Design the upper shell of a junction box that stands in a dusty yard. It joins permanently to a tray: a floor of 520 x 417 mm, with an end wall 288.5 mm high standing at each short side. The floor is 1.5 mm thick, and runs on past both long sides as flanges that screw the box down: out to y = ±235, from x = -256 to 205. Take the floor's centre and underside as datum, x along its length.

On the +y side a removable cover of 490 x 260 mm is centred 145 mm up. Its ten M5 screws lie at x = ±233 and ±78, 118 mm above and below its centre, and at ±233 level with it. A terminal rail 430 mm long must go in through that side. It hangs inside the -y side on three M6 studs, at x = -203, 20 and 203, 110 mm up. Two cables enter from above through M40 and M32 glands at (-40, -172) and (-40, -100). Nothing loads the shell but cables and terminals. 120 a year.

One strip of 1.5 mm DC01 steel, laser-cut and folded twice, makes the top and both long sides. That leaves only the seams to the tray to weld. The shell is 520 long, 420 wide over its sides and reaches 290 mm up, so it slips over the 417 mm tray. Its sides end 1.5 mm above the datum, where they stand on the tray's flanges. Over the last 55 mm, past x = 205, there is no flange: side and floor meet edge to edge, and the weld fills that corner. The bends have 1.5 mm inside radius.

The cover's side has a 440 x 210 opening. The 430 rail passes it, and a 25 mm rim is left under the cover all round for a gasket. Sheet of 1.5 mm holds no useful M5 thread, so the ten screw places are 6.4 mm holes for clinch nuts. The rail's studs get 6 mm holes in the opposite side. The gland holes are 40.5 and 32.5 mm, half a millimetre over their threads. All holes are cut in the flat.

The part in build123d (millimetres):

```python
"""Box hood. Top and both sides, seam-welded to the tray all round."""

from dataclasses import dataclass
from math import hypot, radians, tan
from build123d import *

UP = (0, 0, 1)
NORTH = (0, 1, 0)
EAST = (1, 0, 0)
WEST = (-1, 0, 0)
PORT = 9.73  # G1/8
PITCH = {3: 0.5, 4: 0.7, 5: 0.8, 6: 1, 8: 1.25, PORT: 0.907, 10: 1.5, 12: 1.75, 16: 2, 20: 2.5, 24: 3}


def face(x, y, z, way):
    return Plane((x, y, z), x_dir=NORTH if way[0] else EAST, z_dir=way)


def grid(xs, ys):
    return [(x, y) for x in xs for y in ys]


@dataclass(frozen=True)
class Holes:
    """Equal holes in a face. kind: drilled, tapped, reamed, bored or milled. head: (d, depth) of a counterbore, or (d,) of a countersink.
    wall: how far the tap drill runs on through."""
    face: Plane
    d: float
    depth: float
    kind: str = "drilled"
    at: list = ((0, 0),)
    head: tuple = ()
    through: bool = False
    wall: float = 0

    def places(self, lift=0):
        return [self.face.location * Pos(x, y, lift) for x, y in self.at]

    def threads(self):
        return [{"male": False, "d": self.d, "pitch": PITCH[self.d], "from": tuple(a.position), "to": tuple(b.position)}
                for a, b in zip(self.places(), self.places(-self.depth))]


BOX = (520, 420, 290)
BOX_T = 1.5
BOX_R = 1.5
BOX_OPENING = (440, 210)
CLINCH_HOLE = 6.4
COVER_SCREW_AT = grid((-233, -78, 78, 233), (-118, 118)) + grid((-233, 233), (0,))
RAIL_Z = 110
RAIL_STUD_AT = grid((-203, 20, 203), (0,))
STUD_D = 6
GLAND_D = (40, 32)
GLAND_TOP = ((-40, -172), (-40, -100))
GLAND_PLAY = 0.5


def outline(corners):
    """A sketch through corners (x, y) or (x, y, radius)."""
    with BuildSketch() as sketch:
        Polygon(*[c[:2] for c in corners], align=None)
        for x, y, *radius in corners:
            if radius:
                fillet(sketch.vertices().sort_by_distance((x, y, 0))[0], radius[0])
    return sketch.sketch


def chamfered(profile):
    """The corners of a turned profile; a corner (r, z, c) is broken by c."""
    points = []
    for k, (r, z, *c) in enumerate(profile):
        for other in (profile[k - 1], profile[(k + 1) % len(profile)]) if c else ():
            step = c[0] / hypot(other[0] - r, other[1] - z)
            points.append((r + (other[0] - r) * step, z + (other[1] - z) * step))
        points += [] if c else [(r, z)]
    return points


def turned(profile):
    with BuildPart() as part:
        with BuildSketch(Plane.XZ):
            Polygon(*chamfered(profile), align=None)
        revolve()
    return part.part


def hole_profile(h):
    r, lead = h.d / 2, {"bored": 1, "reamed": 0.5}.get(h.kind, 0)
    mouth = [(r + lead, 0), (r, -lead)] if lead else [(r, 0)]
    if len(h.head) == 2:
        mouth = [(h.head[0] / 2, 0), (h.head[0] / 2, -h.head[1]), (r, -h.head[1])]
    elif h.head:
        mouth = [(h.head[0] / 2, 0), (r, r - h.head[0] / 2)]
    depth = h.depth + h.through
    floor = [(r, -depth), (0, -depth)]
    if h.kind == "tapped" and not h.through:
        core, (end, tip) = r - PITCH[h.d] / 2, (-h.wall - 1, 31) if h.wall else (-depth - 3 * PITCH[h.d], 20)
        floor = [(r, -depth), (core, -depth), (core, end), (0, end - core * tan(radians(tip)))]
    elif h.kind == "reamed" and not h.through:
        floor = [(r, -depth), (0, -depth - r * tan(radians(31)))]
    return [(0, 0), *mouth, *floor]


def drill(*patterns):
    """Cuts holes in the part that is being built."""
    add([place * shape for h in patterns for shape in [turned(hole_profile(h))] for place in h.places()], mode=Mode.SUBTRACT)


def panel(x0, x1, y0, y1, r):
    return outline([(x0, y0, r), (x1, y0, r), (x1, y1, r), (x0, y1, r)])


def bent(path, thickness, radius):
    """The section of a strip that is bent one way only; path is its mid-line, radius the inner one."""
    points = [Vector(*p) for p in path]
    across = [(b - a).normalized().cross(Vector(UP)) for a, b in zip(points, points[1:])]
    outward = 1 if across[0].dot(points[2] - points[1]) < 0 else -1
    mitres = [across[0], *[(a + b) / (1 + a.dot(b)) for a, b in zip(across, across[1:])], across[-1]]
    sides = [[(*tuple(p + m * (way * outward * thickness / 2))[:2], *([r] if 0 < k < len(points) - 1 else [])) for k, (p, m) in enumerate(zip(points, mitres))]
             for way, r in ((1, radius + thickness), (-1, radius))]
    return outline(sides[0] + sides[1][::-1])


def centred(size, r):
    return panel(-size[0] / 2, size[0] / 2, -size[1] / 2, size[1] / 2, r)


TRAY_D = BOX[1] - 2 * BOX_T
COVER_FACE = Plane((0, BOX[1] / 2, BOX[2] / 2), x_dir=WEST, z_dir=NORTH)
RAIL_FACE = face(0, -TRAY_D / 2, RAIL_Z, NORTH)

y, z = (BOX[1] - BOX_T) / 2, BOX[2] - BOX_T / 2
with BuildPart() as part:
    extrude(Plane.YZ * bent([(y, BOX_T), (y, z), (-y, z), (-y, BOX_T)], BOX_T, BOX_R), BOX[0] / 2, both=True)
    extrude(COVER_FACE * centred(BOX_OPENING, 10), -BOX_T, mode=Mode.SUBTRACT)
    drill(Holes(COVER_FACE, CLINCH_HOLE, BOX_T, at=COVER_SCREW_AT, through=True), Holes(RAIL_FACE, STUD_D, BOX_T, at=RAIL_STUD_AT, through=True),
          *[Holes(face(*at, BOX[2], UP), d + GLAND_PLAY, BOX_T, through=True) for at, d in zip(GLAND_TOP, GLAND_D)])

result = part.part
```
